- Carries a steering gearmotor above the rudder shaft's coupling, holds the angle sensor and stops the rudder at 40° each way.
- Datum: the base face, on the shaft's axis.
- Base: three M4 threads on a 56 mm circle, at 60°, 180° and 300°.
- Motor: face at 59 mm, 42 mm across, with a 28 mm pilot and four M4 threads on a 35 mm circle.
- Coupling: 46 mm across up to 23 mm, then 22 mm up to 47 mm.
- An 8 mm pin through the coupling, 12 mm up, points to 0° and reaches 32.5 mm from the axis.
- Sensor head: a ring 48 mm outside, from 25 to 35 mm, with a 2.5 mm lead at 270°.
- The shaft can lift 1 mm; the stop must not take that load.
- Torque: 22 N m at most.
- Everything stands in a dry tube of 70 mm bore.
- Two a year.

One cup-shaped piece can do all three jobs and keep motor, sensor and shaft on one axis. I turn it from 6061-T6, then mill and drill it.

It is 64 mm outside, 3 mm clear of the tube, with a 48 mm bore that takes the sensor head. The 8 mm wall has room for three 4.5 mm holes along its full height, so long screws clamp it from above. A 6 mm top plate locates the motor in a 28 mm hole.

The stop is a wedge-shaped window in the wall, whose flanks lie along the pin at 40°. At 28 mm radius, 22 N m is 786 N, or 98 N per mm along the 8 mm wall. The round pin will press a narrow flat into the aluminium there. The window is 19 mm high and clears the pin's top by 3 mm, so a lifting shaft never hangs on it.

An M4 set screw, 30 mm up, holds the sensor head. A 6 mm notch in the top plate lets its lead out.

CAD program (build123d, mm):

```python
"""Stool. The base face, the brief's datum, lies at z = 175; z points up to the motor and 0° is +x."""

from collections import namedtuple
from math import cos, hypot, radians, sin, tan
from build123d import *

BASE = (Align.CENTER, Align.CENTER, Align.MIN)
SIDES = (1, -1)  # the window's two flanks, toward +y and -y
CLEAR = {3: 3.4, 4: 4.5, 5: 5.5, 6: 6.6, 8: 9, 10: 11}  # clearance holes
Turned = namedtuple("Turned", "outside inside grooves")


def turned(outside, inside=None, grooves=()):
    """A round piece. Rows rise along z: (diameter, z), (diameter, z, chamfer) or (diameter, z, 0, radius of the arc that ends there).
    inside is one diameter for a plain bore; grooves are (root diameter, z, width)."""
    z0, z1 = outside[0][1], outside[-1][1]
    if not isinstance(inside, list):
        inside = [(inside, z0, 0.5), (inside, z1, 0.5)] if inside else [(0, z0), (0, z1)]

    def broken(rows, other):
        ring, out = [other[0], *rows, other[-1]], []
        for before, (d, z, *more), after in zip(ring, ring[1:], ring[2:]):
            if more and more[0]:
                for d2, z2, *_ in (before, after):
                    k = more[0] / hypot((d2 - d) / 2, z2 - z)
                    out.append((round(d + (d2 - d) * k, 3), round(z + (z2 - z) * k, 3), 0))
            else:
                out.append((d, z, more[1] if more else 0))
        return out

    return Turned(broken(outside, inside), broken(inside, outside), list(grooves))


def circle_of(d, count, first=0):
    """Evenly spaced places on a pitch circle."""
    return [(round(d / 2 * cos(radians(first + 360 * k / count)), 3), round(d / 2 * sin(radians(first + 360 * k / count)), 3)) for k in range(count)]


RUDDER_STOP = 40
MAST_Z = (163, 406)
BLOCK = 86
SPIGOT = 12
STOOL_SCREWS = circle_of(56, 3, 60)
STOOL_Z = (MAST_Z[0] + SPIGOT, 234)
STOOL_BORE, STOOL_PLATE, STOOL_WINDOW, STOOL_NOTCH = 48, 6, 19, (0, -24, 6)  # the window's roof clears the stop pin by 3, so a lifting shaft never hangs on it
STOOL = turned([(64, STOOL_Z[0], 0.5), (64, STOOL_Z[1], 0.5)], [(STOOL_BORE, STOOL_Z[0], 0.5), (STOOL_BORE, STOOL_Z[1] - STOOL_PLATE), (28, STOOL_Z[1] - STOOL_PLATE), (28, STOOL_Z[1], 0.3)])
STOP_PIN = (8, 55)
ENCODER_Z, ENCODER_HEIGHT = 200, 10
GEARHEAD_SCREWS = circle_of(35, 4, 45)


def half_section(piece):
    ring = [(d / 2, z, r) for d, z, r in piece.outside + piece.inside[::-1]]
    with BuildSketch(Plane.XZ) as section:
        with BuildLine():
            for a, b in zip(ring, ring[1:] + ring[:1]):
                if b[2]:
                    RadiusArc(a[:2], b[:2], -b[2])
                elif a[:2] != b[:2]:
                    Line(a[:2], b[:2])
        make_face()
        for root, z, width in piece.grooves:
            with Locations((root / 2, z)):
                Rectangle(BLOCK, width, align=Align.MIN, mode=Mode.SUBTRACT)
    return section.sketch


def drill(places, d, z0, z1):
    """Holes along z, from z0 to z1."""
    with Locations(*[(x, y, min(z0, z1)) for x, y in places]):
        Cylinder(d / 2, abs(z1 - z0), align=BASE, mode=Mode.SUBTRACT)


def polygon(points, mode=Mode.ADD):
    """A face from corners in either order."""
    area = sum(a[0] * b[1] - b[0] * a[1] for a, b in zip(points, [*points[1:], points[0]]))
    return Polygon(*(points if area > 0 else points[::-1]), align=None, mode=mode)


STOOL_SET_SCREW_Z = ENCODER_Z + ENCODER_HEIGHT / 2

with BuildPart() as p:
    revolve(half_section(STOOL), Axis.Z)
    drill(STOOL_SCREWS, CLEAR[4], *STOOL_Z)
    drill(GEARHEAD_SCREWS, CLEAR[4], STOOL_Z[1] - STOOL_PLATE, STOOL_Z[1])
    drill([STOOL_NOTCH[:2]], STOOL_NOTCH[2], STOOL_Z[1] - STOOL_PLATE, STOOL_Z[1])
    with BuildSketch(Plane.XY.offset(STOOL_Z[0])):  # the stop pin's window
        apex = -STOP_PIN[0] / 2 / sin(radians(RUDDER_STOP))
        polygon([(apex, 0), *((apex + 50, s * 50 * tan(radians(RUDDER_STOP))) for s in SIDES)])
    extrude(amount=STOOL_WINDOW, mode=Mode.SUBTRACT)
    with Locations(Plane((0, 0, STOOL_SET_SCREW_Z), z_dir=(0, 1, 0))):
        Cylinder(2, BLOCK, align=BASE, mode=Mode.SUBTRACT)

result = p.part
```
